The piston rod of a 16 mm air cylinder leaves through this cap, which has to guide and seal it. Side loads go to separate guides.

Zero is the inner face, where the piston's 14.5 mm cushion lands. Going outwards:

- an air groove in the housing's bore reaches to 1.8 mm
- the bore is 16 H7 up to 7.6 mm, then a 20° cone opens it to 17 mm at 9.0 mm
- a 17 x 1 circlip starts at 9.9 mm

The rod is 6 mm. Use a sintered bush 6 x 10 x 6, a rod seal with wiper 6 x 9 x 2.6, whose wiper stands 1.2 mm out behind it, and an O-ring 13.5 x 1.5. At 10 bar plus the piston's knock, 1.2 kN pushes the cap outwards. There is carton dust outside. The crew must be able to renew the seals. 2,000 a year.

Bush, seal and spigot must share one axis, so all three seats are turned in one chucking, from 6061-T6 bar. The cap is then anodised.

Inside, from the pressure side, come a 10 mm H7 seat for the bush, 6 mm deep, and a 9 mm seat for the seal, 2.8 mm deep. The seal goes in first and the bush traps it. The outer opening is 7.2 mm: the wiper passes through, but the 9 mm seal cannot be blown out. To renew the seal, a 7 mm pin through this opening presses the bush out.

Outside, a 14.5 mm nose 2.1 mm long clears the air groove, so air flows round it while the cushion rests on its face. Then comes the 15.93 mm spigot. Its O-ring groove lies from 3 to 5 mm, in the parallel bore, and leaves 1.8 mm of wall over the bush. A cone stops the cap inwards and the 16.9 mm flange bears on the circlip, with 0.2 mm of play between them.

CAD program (CadQuery, mm):

```python
"""Front cap."""

import math
import cadquery as cq

LEAD = 0.3  # lead-in of seats and spigots
SEAT_D = 17
FRONT_CAP_Y = 85.4
FRONT_STOP = 75.5
FRONT_CAP_L = FRONT_CAP_Y - FRONT_STOP
SEAT_H, RAMP_ANGLE = 0.9, 20  # this far behind a cap's face the seat closes to the bore in a cone, which leads the seals in and stops the cap
RAMP_SLOPE = math.tan(math.radians(RAMP_ANGLE))
CAP_PLAY = 0.2  # end play between cone and circlip; the cones of housing and caps are gauged to 0.04 along the axis
CAP_FLANGE_D, CAP_SPIGOT_D, CAP_NOSE_D = 16.9, 15.93, 14.5
CAP_FLANGE, CAP_CONE_END = (SEAT_H - CAP_PLAY + (SEAT_D - d) / 2 / RAMP_SLOPE for d in (CAP_FLANGE_D, CAP_SPIGOT_D))
CAP_GROOVE_D = 13.6
CAP_GROOVE_W = 2
CAP_LAND = 0.9
FRONT_NOSE = 2.1
ROD_BUSH_D = 10
ROD_BUSH_L = 6
ROD_SEAL_D = 9
ROD_SEAL_SEAT = 8.8
WIPER_HOLE = 7.2


def cap_outside(length, nose):
    """A cap's outside from its inner face to its outer face: nose, spigot with the O-ring's gland, cone, flange."""
    flange, gland = length - CAP_FLANGE, nose + CAP_LAND
    return [(CAP_NOSE_D, 0), (CAP_NOSE_D, nose), (CAP_SPIGOT_D - 2 * LEAD, nose), (CAP_SPIGOT_D, nose + LEAD),
            (CAP_SPIGOT_D, gland), (CAP_GROOVE_D, gland), (CAP_GROOVE_D, gland + CAP_GROOVE_W), (CAP_SPIGOT_D, gland + CAP_GROOVE_W),
            (CAP_SPIGOT_D, length - CAP_CONE_END), (CAP_FLANGE_D, flange), (CAP_FLANGE_D, length)]


profile = [*cap_outside(FRONT_CAP_L, FRONT_NOSE), (WIPER_HOLE, FRONT_CAP_L), (WIPER_HOLE, ROD_SEAL_SEAT), (ROD_SEAL_D, ROD_SEAL_SEAT),
           (ROD_SEAL_D, ROD_BUSH_L), (ROD_BUSH_D, ROD_BUSH_L), (ROD_BUSH_D, LEAD), (ROD_BUSH_D + 2 * LEAD, 0)]

result = (
    cq.Workplane("XZ")
    .polyline([(d / 2, z) for d, z in profile])
    .close()
    .revolve(360, (0, 0), (0, 1))
)
```
